- Purpose: covers the sawn end of an aluminium handhold so that it can't cut a hand or scratch a boat.
- Datum: the sawn end. The tube is 50.8 mm wide and 25.4 mm high over five 1 mm ribs on top, with a 3.2 mm wall.
- Fixing point: a 4.9 mm hole in the tube's underside, on the centreline, 30 mm from the datum. The blind rivet is 4.8 mm with a 15.9 mm flange, and grips 4 to 6 mm in all.
- The tube's underside must stay bare from 52 mm inward, where it rests on a metal edge.
- Pushed on by hand, so trapped air must get out, and the tube should be able to dry.
- Sun, rain, frost.
- Two per handle: 4,000 a year.

A soft part that stretches over ribs and cushions an edge suits TPE, and 4,000 a year suits injection moulding.

It covers 47.8 mm of tube, inside the 52 mm allowed. The 1.6 mm wall makes a stack of 4.8 mm with the tube, within the rivet's range, and the end wall is 3 mm where knocks land. The hollow matches the tube at its mouth and narrows by 0.5° a side, which releases the core and makes the cap grip tighter as it goes on.

A 12.7 mm hole in the end wall, 12.7 mm off centre, lets air out and the tube dry. The plastic is fed through a disc in this hole, which is then cut out, so no gate scar is left. A side pin in the mould forms the 4.9 mm rivet hole, 17.8 mm from the mouth. Outer edges, except those at the mouth, are rounded to 3 mm.

CAD program (OpenSCAD, mm):

```openscad
// End cap. Its mouth lies on z = 0, its closed end is up, and the rivet comes from -y.

$fn = 96;

INCH = 25.4;
GRIP_W = 2 * INCH;
GRIP_H = 1 * INCH; // over the ribs
CAP_L = 2 * INCH;
CAP_WALL = 1.6;
CAP_END = 3;
CAP_R = 3;
CAP_DRAFT = 0.5; // degrees, to leave the mould
VENT_D = INCH / 2;
VENT_X = -INCH / 2;
RIVET_HOLE = 4.9;
RIVET_INSET = 30; // from the end of the tube
CAP_DEPTH = CAP_L - CAP_END;
EPS = 0.01;

// How far a drafted wall has moved inwards at height z.
function draft(z) = z * tan(CAP_DRAFT);

// A ball with vertices at its poles, so that it reaches its full height.
module ball(r) {
    rotate_extrude()
        intersection() {
            circle(r);
            translate([0, -r]) square([r, 2 * r]);
        }
}

// The drafted block, rounded on all edges but those of the mouth.
module cap_body() {
    difference() {
        hull()
            for (z = [-CAP_R, CAP_L - CAP_R], sx = [-1, 1], sy = [-1, 1]) {
                inset = draft(z) + CAP_R / cos(CAP_DRAFT);
                translate([
                    sx * (GRIP_W / 2 + CAP_WALL - inset),
                    sy * (GRIP_H / 2 + CAP_WALL - inset),
                    z
                ])
                    ball(CAP_R);
            }
        translate([-GRIP_W, -GRIP_H, -2 * CAP_R - EPS])
            cube([2 * GRIP_W, 2 * GRIP_H, 2 * CAP_R + EPS]);
    }
}

// The tube's size at the mouth, and narrower further in, so that the soft cap grips.
module cap_hollow() {
    r = CAP_R - CAP_WALL;
    hull()
        for (sx = [-1, 1], sy = [-1, 1])
            translate([sx * (GRIP_W / 2 - r), sy * (GRIP_H / 2 - r), -EPS])
                cylinder(
                    h = CAP_DEPTH + EPS,
                    r1 = r + draft(EPS),
                    r2 = r - draft(CAP_DEPTH)
                );
}

module rivet_hole() {
    translate([0, 0, CAP_DEPTH - RIVET_INSET])
        rotate([90, 0, 0])
            cylinder(h = GRIP_H, d = RIVET_HOLE);
}

module cap() {
    difference() {
        cap_body();
        cap_hollow();
        translate([VENT_X, 0, CAP_DEPTH - EPS])
            cylinder(h = CAP_END + 2 * EPS, d = VENT_D);
        rivet_hole();
    }
}

cap();
```
